- Job: carry the steel cover at the rear end of a treadmill, over which a wheelchair is pushed.
- Datum: the rear roller's axis. Heights are taken from it, distances to its rear.
- Side beams: steel, welded frame, inner faces 640 apart, tops 45.5 above the datum. The cover lies at that height.
- Cover: 3 mm plate from 50 ahead of the datum to 160 behind. A 6 mm stiffener on it ends 85 behind.
- A cross beam carries the cover from 100 behind.
- Keep clear of the running belt (radius 42.5 about the datum) and of two M10 bolts that run rearward at datum height, 302 either side of the middle.
- Load: 1.5 kN at mid span.
- Indoors, dry. 60 a year.

The bar has to fit between belt and cross beam and bridge 640 mm. I use 30 × 30 × 3 box section in S235, sawn square and welded between the beams with its top flush with theirs.

Taken as simply supported, 1.5 kN gives 240 N m at mid span. With a section modulus of 2,480 mm³ that is 97 MPa and about 1 mm of sag; the welded ends reduce both. A 20 × 20 × 2 tube would see over 300 MPa and yield.

Centred 70 mm behind the roller's axis, the bar ends level with the stiffener's rear edge. It stays about 16 mm from the belt, and its underside passes 10.5 mm above the tension bolts. It needs no holes, because the cover is screwed to the cross beam and only rests here.

CAD program (OpenSCAD, mm):

```openscad
// Cover bar, along x. Its middle lies on y = 0, 70 behind the roller's axis. Heights are from the floor, with that axis at z = 144.5.

$fn = 96;

beam_w = 60;
small_bar = [30, 30, 3, 4]; // width, height, wall, outer corner radius
base_top = 190;
beam_x = 350;
beam_in = beam_x - beam_w / 2;
eps = 0.01;

// A rectangle with rounded corners, centred.
module oblong(size, r) {
    offset(r) square([size[0] - 2 * r, size[1] - 2 * r], center = true);
}

// A tube along x, centred.
module box_tube(section, length) {
    w = section[0];
    h = section[1];
    wall = section[2];
    r = section[3];
    rotate([90, 0, 90])
        difference() {
            linear_extrude(length, center = true)
                oblong([w, h], r);
            linear_extrude(length + 2 * eps, center = true)
                oblong([w - 2 * wall, h - 2 * wall], r - wall);
        }
}

translate([0, 0, base_top - small_bar[1] / 2])
    box_tube(small_bar, 2 * beam_in);
```
